Wanted: a pulley that is also the crank of a bread slicer. Distances are from the wall that carries its fixed axle, in mm.

- Speed: the motor turns at 1,370 rpm with a pulley of 75 pitch diameter. The crank should make 700 to 770 turns a minute.
- Belt: section A, 13 x 8, centred at 17.
- Axle: two ball bearings 20 x 47 x 14, side by side, from 9 to 37. The outer rings turn with the pulley and must not creep or walk out.
- Crank pin: a shoulder screw with M10 thread, 16 long, 34 off the axis. Its spacer seats on the pulley at 43. The rod on it pushes and pulls 500 N at 58.
- Room: 82 radius; nothing nearer the wall than 4.
- Flour dust, four hours a day.
- 1,000 a year.

75 x 1,370 / 140 = 734 turns a minute, so I take a 140 mm pitch diameter. Over the rim that makes 146.6 mm, inside the room given.

Cast iron suits a belt groove, takes a good thread, and its weight helps to smooth the crank. It is sand cast and then turned. The groove is 38°, the standard angle at this diameter.

The rim is 22 mm wide. A 90 mm hub makes the pulley 37 mm thick in all, which brings the pin's seat out to the required plane. The bore is 0.02 mm under the bearings' 47 mm, so the outer rings are pressed tight. A 3 mm lip holds them at the back and a circlip in front.

The hub's size follows from the pin. Its M10 hole, 34 mm out, leaves about 4 mm of iron to the circlip groove and 6 mm to the hub's edge. The thread is 19 mm deep for the 16 mm screw.

CAD program (CadQuery, mm):

```python
"""Large pulley. Its back lies on z = 0, 6 mm from the wall, and z runs away from the wall."""

import math
import cadquery as cq

COARSE = {4: 0.7, 5: 0.8, 6: 1, 8: 1.25, 10: 1.5, 12: 1.75, 16: 2}  # thread pitches
THROW = 34
CRANK_TAP = 19
BEARING = (20, 47, 14)
BEARING_SEAT = BEARING[1] - 0.02
PULLEY_LIP, LIP_D = 3, 41
PULLEY_RIM = 22
PULLEY_W = 37
PULLEY_HUB = 90
LARGE_D = 140
SMALL_D = 75
BELT_W = 13
BELT_TOP = 3.3
GROOVE_DEPTH = 12
GROOVE_ANGLE = {LARGE_D: 38, SMALL_D: 34}  # ISO 4183
CLIP_Z, CLIP_GROOVE = PULLEY_LIP + 2 * BEARING[2], (49.5, 1.85)  # DIN 472


def tapped(d, depth, place):
    """A blind tapped hole at the given place, drilled three pitches deeper."""
    top = cq.Workplane("XY", origin=place)
    thread = top.circle(d / 2).extrude(-depth)
    drill = top.circle((d - COARSE[d]) / 2).extrude(-(depth + 3 * COARSE[d]))
    return thread.union(drill)


def turned(profile):
    """A piece turned about z, from its (radius, z) outline."""
    return cq.Workplane("XZ").polyline(profile).close().revolve(360, (0, 0, 0), (0, 1, 0))


def vee(pitch_d, z):
    """The outline of a pulley's groove."""
    rim, floor = pitch_d / 2 + BELT_TOP, BELT_W / 2 - GROOVE_DEPTH * math.tan(math.radians(GROOVE_ANGLE[pitch_d] / 2))
    return [(rim, z - BELT_W / 2), (rim - GROOVE_DEPTH, z - floor), (rim - GROOVE_DEPTH, z + floor), (rim, z + BELT_W / 2)]


rim, bore, groove = LARGE_D / 2 + BELT_TOP, BEARING_SEAT / 2, CLIP_GROOVE[0] / 2
pulley = turned([
    (LIP_D / 2, 0), (rim, 0), *vee(LARGE_D, PULLEY_RIM / 2), (rim, PULLEY_RIM),
    (PULLEY_HUB / 2, PULLEY_RIM), (PULLEY_HUB / 2, PULLEY_W), (bore + 0.5, PULLEY_W), (bore, PULLEY_W - 0.5),
    (bore, CLIP_Z + CLIP_GROOVE[1]), (groove, CLIP_Z + CLIP_GROOVE[1]), (groove, CLIP_Z), (bore, CLIP_Z),
    (bore, PULLEY_LIP), (LIP_D / 2, PULLEY_LIP),
])
pulley = pulley.cut(tapped(10, CRANK_TAP, (THROW, 0, PULLEY_W)))

result = pulley
```
